A patient hoist's handset has one key for up and one for down. Design the soft part between the fingers and the switches; it must also keep splashes out of the key openings.

Datum is the top of the circuit board. Two push switches, 5 mm high, stand 25 mm apart along the handset. The inside of the front shell is 6.5 above the datum, and the shell is 2.5 thick there. Its key openings will be cut to suit your keys. Screw posts of 6 mm diameter stand 16 mm to each side of the middle line, close to the upper switch. Keys should work with less than 5 N, and a carer should tell up from down by touch. Hands may be wet or gloved. Quantity: 3,000 a year.

One silicone moulding can be both keys and seal. It is a hood over the two switches, 50 × 24 mm, which passes between the screw posts.

The hood's free height is 7.3 mm in a gap of 6.5. Closing the handset squeezes it by 0.8, and its top presses against the shell round both openings. The side walls are 1.5 thick to carry that squeeze. The top is only 1 mm, so it gives under a finger.

The keys are triangles with rounded corners, one pointing up and one down, so a thumb can tell them apart. They rise 4 mm from the hood, through the shell and 1.5 beyond it. Under each, a small pip ends 0.3 above its switch, so the squeeze alone doesn't press it.

It is pressed in a shut mould that opens along the keys' travel. The hood is open below, so it comes off the core without slides.

CAD program (OpenSCAD, mm):

```openscad
// Keypad. A hood over the two switches, squeezed between board and front to seal the keys' holes; a pip under each key meets its switch.

$fn = 96;

WALL = 2.5;
BOARD_T = 1.6;
HANDSET_T = 20;
KEY_R = 12;
KEY_RISE = 1.5;
KEYS = [[47, 0], [22, 180]];  // x, turn
KEYBOARD_Z = 9.4;
KEYPAD_H = HANDSET_T - WALL - KEYBOARD_Z - BOARD_T;
KEYPAD_SQUEEZE = 0.8;
PIP_Z = 5.3;  // over 5 mm switches
eps = 0.01;

// A drafted boss or core pin, d across at its tip.
module post(x, y, root, tip, d, draft = 1) {
    height = abs(tip - root);
    translate([x, y, root])
        mirror([0, 0, tip < root ? 1 : 0])
            cylinder(h = height, r1 = d / 2 + height * tan(draft), r2 = d / 2);
}

// Sunk into the hood by eps.
module key(x, turn) {
    translate([x, 0, KEYPAD_H - eps])
        rotate(turn)
            linear_extrude(WALL + KEY_RISE + eps)
                offset(r = 2) offset(delta = -2)
                    circle(r = KEY_R, $fn = 3);
}

// below extends the body downwards, to cut through the open underside.
module keypad_body(inset = 0, below = 0) {
    r = 4 - 1.5 * inset;
    translate([(KEYS[0][0] + KEYS[1][0]) / 2, 0, -KEYPAD_SQUEEZE - below])
        linear_extrude(KEYPAD_H + KEYPAD_SQUEEZE - inset + below)
            offset(r = r) offset(delta = -r)
                square([50 - 3 * inset, 24 - 3 * inset], center = true);
}

union() {
    difference() {
        keypad_body();
        keypad_body(1, below = eps);
    }
    for (k = KEYS) {
        key(k[0], k[1]);
        post(k[0], 0, KEYPAD_H, PIP_Z, 4);
    }
}
```
